Two batteries stand side by side in the middle of a robot's plywood deck, and this part keeps them from sliding. Each is 34 x 151 mm and 94 mm high, weighs 1.05 kg, and may vary by 1 mm in size; leave 0.4 mm between them. They stand on a 3 mm rubber mat with 10 mm holes at the fixing points. Foam strips, 3 mm thick and 13 mm high, line the sides and should be squeezed by 1 mm. From the centre, the deck has M4 threads 50 mm to the front and the back. A bridge over the batteries has its legs 51 mm to either side, and holds them down. Expect 206 N downward in a drop and about 10 N sideways when the robot brakes hard. One a year.

The sideways load is small, so a shallow tray of 2 mm aluminium is ample. It is laser-cut, and its four sides are bent up.

The size is built up from the batteries. Across, two of 34 mm with a 0.4 mm gap, plus 2 mm of squeezed foam and 2 mm of metal on each side, make 76.4 mm. Lengthwise it is 159 mm. The foam takes up the batteries' tolerance, so the metal needs no close fit. The long sides stay 12.8 mm clear of the bridge's legs.

The sides stand 20 mm above the deck. Base and mat take 5 mm of that, so 15 mm overlaps the batteries.

The sides stop 6 mm short of each corner. The bends then don't run into each other, and nothing has to be welded. Two 4.5 mm holes take the deck screws, whose heads lie within the mat's holes.

The part in build123d (millimetres):

```python
"""Battery tray."""

from build123d import *

SHEET = 2  # aluminium, bent to an inside radius of one thickness
RELIEF = 2  # corner relief past a bend
M4_CLEAR = 4.5
CELL_W = 34
CELL_L = 151
CELL_GAP = 0.4
LINER_T = 3
LINER_SQUEEZE = 1
TRAY_RIM = LINER_T - LINER_SQUEEZE + SHEET
TRAY_W, TRAY_L = 2 * CELL_W + CELL_GAP + 2 * TRAY_RIM, CELL_L + 2 * TRAY_RIM
TRAY_H, TRAY_BOLT_Y = 20, 50
TRAY_BOLTS = [(0, -TRAY_BOLT_Y), (0, TRAY_BOLT_Y)]


def bent_section(plane, path, thickness, radius):
    """The section of a bent sheet, along its middle line."""
    with BuildSketch(plane) as section:
        with BuildLine():
            FilletPolyline(*path, radius=radius + thickness / 2)
        trace(line_width=thickness)
    return section.sketch


mid, clear = SHEET / 2, 2 * SHEET + RELIEF
with BuildPart() as tray:
    for plane, across, along in ((Plane.XZ, TRAY_W, TRAY_L), (Plane.YZ, TRAY_L, TRAY_W)):
        rim = across / 2 - mid
        extrude(bent_section(plane, [(-rim, TRAY_H), (-rim, mid), (rim, mid), (rim, TRAY_H)], SHEET, SHEET), along / 2 - clear, both=True)
    with Locations(*TRAY_BOLTS):
        Hole(M4_CLEAR / 2)

result = tray.part
```
